A mower's blade hangs from its motor shaft by this part, which must let staff move the blade 4 mm up or down and can never drop off; 5,000 a year, in wet grass. Heights are in mm above the blade's upper face at mid-setting: the 10 mm shaft, made 0.03 under size so that the part slides, has a shoulder at 21, ends at −1 in a 12 mm washer held by an M4 screw from below, and carries a key 3 wide and 1.2 proud from 3.1 to 17.1, with a flat opposite. The blade is 1.9 thick with an 18.1 hole and takes M4 screws at radius/angle 16.5/0°, 14.5/80°, 16.5/180° and 14.5/260° from the key. Peak torque is 0.5 N m at 3,300 rpm, and a hand key arrives level at 6.8, on the flat's side.

Torque, height and safety are kept apart. The shaft's key drives: 0.5 N m at 5 mm radius is 100 N, and about 10 mm of key stays engaged at either end of travel. An M5 set screw on the flat, 6.8 mm up, only holds the height. If it slips, the floor of a 13.6 mm pocket lands on the shaft's washer, so the blade sinks to its lowest setting at most and stays on.

The sleeve is 17 mm high, which leaves the 4 mm up to the shoulder. The flange is 42 mm across and 4.1 mm thick, enough for the outer screws and their M4 threads. An 18 mm spigot centres the blade and stands 2.5 mm down, through its full thickness.

The part is turned from free-cutting steel. Blade seat, spigot and bore come from one chucking, so the blade runs true; the keyway is broached. Zinc plating keeps the bore from rusting onto the shaft.

CAD program (CadQuery, mm):

```python
"""Blade hub. z = 0 is the face on which the blade seats. The key carries the torque; the set screw opposite only keeps the height."""

import math
import cadquery as cq

BLADE_SCREWS = [(r, angle + half) for half in (0, 180) for r, angle in ((16.5, 0), (14.5, 80))]
SPINDLE_D = 10
SPINDLE_KEY = (3, 14)
KEYWAY_DEPTH = 1.4
HUB_D, HUB_FLANGE_D, HUB_FLANGE, HUB_HEIGHT, HUB_SPIGOT_D, HUB_SPIGOT = 20, 42, 4.1, 17, 18, 2.5
HUB_POCKET_D, HUB_POCKET, HUB_SCREW_Z = 13.6, 3, 6.8


def blade_screws():
    return [(r * math.cos(math.radians(angle)), r * math.sin(math.radians(angle))) for r, angle in BLADE_SCREWS]


HUB_TOP_SIDE = [(HUB_FLANGE_D / 2, HUB_FLANGE - 0.5), (HUB_FLANGE_D / 2 - 0.5, HUB_FLANGE), (HUB_D / 2, HUB_FLANGE), (HUB_D / 2, HUB_HEIGHT - 0.5), (HUB_D / 2 - 0.5, HUB_HEIGHT)]
HUB_UNDERSIDE = [(HUB_SPIGOT_D / 2 - 0.5, -HUB_SPIGOT), (HUB_SPIGOT_D / 2, 0.5 - HUB_SPIGOT), (HUB_SPIGOT_D / 2, 0), (HUB_FLANGE_D / 2, 0)]
HUB_BORE, KEYWAY = SPINDLE_D, (SPINDLE_KEY[0] + 0.05, SPINDLE_D / 2 + KEYWAY_DEPTH)

part = (
    cq.Workplane("XZ")
    .polyline(HUB_UNDERSIDE + HUB_TOP_SIDE + [(HUB_BORE / 2, HUB_HEIGHT), (HUB_BORE / 2, HUB_POCKET), (HUB_POCKET_D / 2, HUB_POCKET), (HUB_POCKET_D / 2, -HUB_SPIGOT)])
    .close()
    .revolve(360, (0, 0), (0, 1))
)
part = part.cut(cq.Workplane("XY").pushPoints(blade_screws()).circle(2).extrude(HUB_FLANGE))  # M4
part = part.cut(cq.Workplane("XY").box(KEYWAY[1], KEYWAY[0], HUB_HEIGHT, centered=(False, True, False)))
part = part.cut(cq.Workplane("YZ").center(0, HUB_SCREW_Z).circle(2.5).extrude(-HUB_FLANGE_D / 2))  # M5

result = part
```
